- Screws onto the tail of a metal elbow, presses a cable gland together, and carries the saddles that grip the cable.
- Datum: z along the cable, from the pump plug's axis.
- Elbow: male thread 34 x 1 from z = 25 to 38; behind it the elbow is 35 mm in diameter.
- Gland stack: a flat steel ring, 32 mm outside, whose outer face must be stopped at z = 45. A 23 mm rubber sleeve passes out through its middle.
- Saddles: two, 8 mm wide, centred on z = 53, either side of the cable. Two M4 screws at 16 mm either side of the axis pull them together. They leave 5 mm between their ears and must not close on anything but the cable.
- Pull: 100 N outward along the cable, brought in by the two screws.
- Cleanroom air; part of the earth path. Yearly quantity 2,000.

A threaded cup with two posts would waste much metal if cut from bar. Zinc die casting gives the outside, the posts and the rough bore in one shot, and 2,000 a year carries the die. The thread and cross holes are machined afterwards, and the piece is nickel-plated.

The cup is 42 mm in diameter with a wall of about 3.5 mm behind the thread. The thread ends in a relief from z = 40 to 42, so it can be cut to full depth. A 3 mm floor at z = 45 presses the ring; its 24 mm hole clears the sleeve.

The posts are 7 x 3 mm and 10 mm long, and stand between the saddles' ears with 1 mm free on each side. The screws pass through 4.5 mm holes in them. At a hole about 5.5 mm² of metal is left, so half the pull gives 50 / 5.5 = 9 MPa. All cast faces have draft.

The part in CadQuery (millimetres):

```python
"""Clamp body."""

from math import radians, tan
import cadquery as cq

EDGE = 0.5
DRAFT = 2
FINE = 1
M4_CLEAR = 4.5
TAIL_THREAD = 34
BODY_D, BODY_Z, BODY_END, BODY_MOUTH, BODY_RECESS = 42, 27, 48, 38, 2
BODY_FLOOR, BODY_RELIEF = 45, (40, 42)
GLAND_SLEEVE = 23
POST_L, POST_W, POST_T, POST_SPAN = 10, 7, 3, 32
SADDLE_Z = BODY_END + POST_L / 2


def rod(d, z0, z1, d1=None):
    """A round step about z, tapering to d1 if that is given."""
    if d1:
        return cq.Workplane(obj=cq.Solid.makeCone(d / 2, d1 / 2, z1 - z0, cq.Vector(0, 0, z0)))
    return cq.Workplane("XY", origin=(0, 0, z0)).circle(d / 2).extrude(z1 - z0)


def taper(depth, angle=DRAFT):
    """What draft takes off a width or diameter."""
    return 2 * depth * tan(radians(angle))


as_cast = False

body = rod(BODY_D, BODY_Z, BODY_END, BODY_D - taper(BODY_END - BODY_Z, 1)).edges(">Z").fillet(1)

# centring posts
post_profile = cq.Sketch().rarray(POST_SPAN, 1, 2, 1).rect(POST_W, POST_T).reset().vertices().fillet(1)
posts = cq.Workplane("XY", origin=(0, 0, BODY_END)).placeSketch(post_profile).extrude(POST_L, taper=1.5)
post_feet = cq.selectors.BoxSelector(
    (-BODY_D / 2, -POST_T, BODY_END - 0.1), (BODY_D / 2, POST_T, BODY_END + 0.1), boundingbox=True
)
body = body.union(posts).edges(post_feet).fillet(0.4)

cored = TAIL_THREAD - 1.5 - taper(BODY_FLOOR - BODY_Z, 1.5)
body = (
    body.cut(rod(TAIL_THREAD - 1.5, BODY_Z, BODY_FLOOR, cored))
    .edges(cq.selectors.NearestToPointSelector((0, 0, BODY_FLOOR)))
    .fillet(0.4)
    .cut(rod(GLAND_SLEEVE + 1 + taper(BODY_END - BODY_FLOOR, 4), BODY_FLOOR, BODY_END, GLAND_SLEEVE + 1))
)

if not as_cast:
    cross_holes = (
        cq.Workplane("XZ", origin=(0, 0, SADDLE_Z))
        .rarray(POST_SPAN, 1, 2, 1)
        .circle(M4_CLEAR / 2)
        .extrude(POST_T, both=True)
    )
    body = (
        body.cut(rod(BODY_MOUTH, BODY_Z, BODY_Z + BODY_RECESS))
        .cut(rod(TAIL_THREAD - FINE, BODY_Z, BODY_FLOOR))
        .cut(rod(TAIL_THREAD, BODY_Z, BODY_RELIEF[0]))
        .cut(rod(TAIL_THREAD + EDGE, *BODY_RELIEF))
        .cut(cross_holes)
    )

result = body
```
